A delivery robot backs onto its dock to charge. This part carries the two charging contacts on the robot's rear cover and insulates them. Datum: the part's middle on the cover's outer face.

- Contacts: nickel-plated brass bars, 100 x 20 x 6 with R4 corners, level, 20 above and 20 below the middle. Each has M4 threads in its middle and 30 to either side.
- The dock's spring electrodes press on each bar with up to 50 N and must touch nothing but the bar.
- 29.2 V, 9 A. Each lead has a tag that is screwed to the bar's back, in its middle.
- Cover: 1.5 mm aluminium, with an opening of 86 x 60 behind the part. Four M4 screws come through it from inside, at 60 to the side and 28 up or down.
- The safety edge's face lies 45 outside the cover.
- 300 a year, indoors.

The block has to insulate, hold threads and stay flat, and 300 a year don't pay for a mould. It is milled from acetal plate in two set-ups, to 136 x 76 x 12.

Each bar lies in a pocket 4 mm deep, with 0.3 mm of play all round. The pocket's floor takes the dock's push, so the screws only hold the bar in. The bar stands 2 mm proud, and the electrode meets brass first. Between the pockets 19.4 mm of plastic keeps the poles apart.

Two 4.5 mm holes behind each bar take its screws from the back. Their heads sit inside the cover's opening, away from the aluminium. A 14 mm hole in the middle lets the lead's tag be screwed straight to the brass.

Four M4 threads near the corners run through the full 12 mm and hold the block to the cover from inside. The outer corners are R6.

The part in build123d (millimetres):

```python
"""Contact block."""

from build123d import *

CLEAR = {3: 3.4, 4: 4.5, 5: 5.5, 6: 6.6, 8: 9}  # ISO 273 clearance holes
BLOCK, BLOCK_R, BLOCK_SCREWS = (136, 76, 12), 6, (120, 56)
CONTACT, CONTACT_PITCH, CONTACT_SCREWS, CONTACT_SUNK = (100, 20, 6), 40, 60, 4  # for a dock with two level electrodes
CONTACT_R, CONTACT_PLAY, TAG_HOLE = 4, 0.3, 14
CONTACT_MIDDLES = [(0, -CONTACT_PITCH / 2), (0, CONTACT_PITCH / 2)]
SIDES = (-1, 1)  # both ways from the middle
DOWN = (Align.CENTER, Align.CENTER, Align.MAX)


def grid(span, at=(0, 0)):
    """The corners of a rectangle."""
    return [(at[0] + i * span[0] / 2, at[1] + j * span[1] / 2) for i in SIDES for j in SIDES]


def bore(plane, points, d, depth):
    """Holes into the part in hand, from a plane and against its normal."""
    with Locations(plane), Locations(*points):
        Cylinder(d / 2, depth, align=DOWN, mode=Mode.SUBTRACT)


with BuildPart() as block:
    with BuildSketch():
        RectangleRounded(*BLOCK[:2], BLOCK_R)
    extrude(amount=BLOCK[2])
    with BuildSketch(Plane.XY.offset(BLOCK[2])):
        with GridLocations(0, CONTACT_PITCH, 1, 2):
            RectangleRounded(CONTACT[0] + 2 * CONTACT_PLAY, CONTACT[1] + 2 * CONTACT_PLAY, CONTACT_R + CONTACT_PLAY)
    extrude(amount=-CONTACT_SUNK, mode=Mode.SUBTRACT)
    bore(Plane.XY.offset(BLOCK[2]), grid((CONTACT_SCREWS, CONTACT_PITCH)), CLEAR[4], BLOCK[2])
    bore(Plane.XY.offset(BLOCK[2]), CONTACT_MIDDLES, TAG_HOLE, BLOCK[2])  # each lead is screwed straight to its contact
    bore(Plane.XY.offset(BLOCK[2]), grid(BLOCK_SCREWS), 4, BLOCK[2])  # M4

result = block.part
```
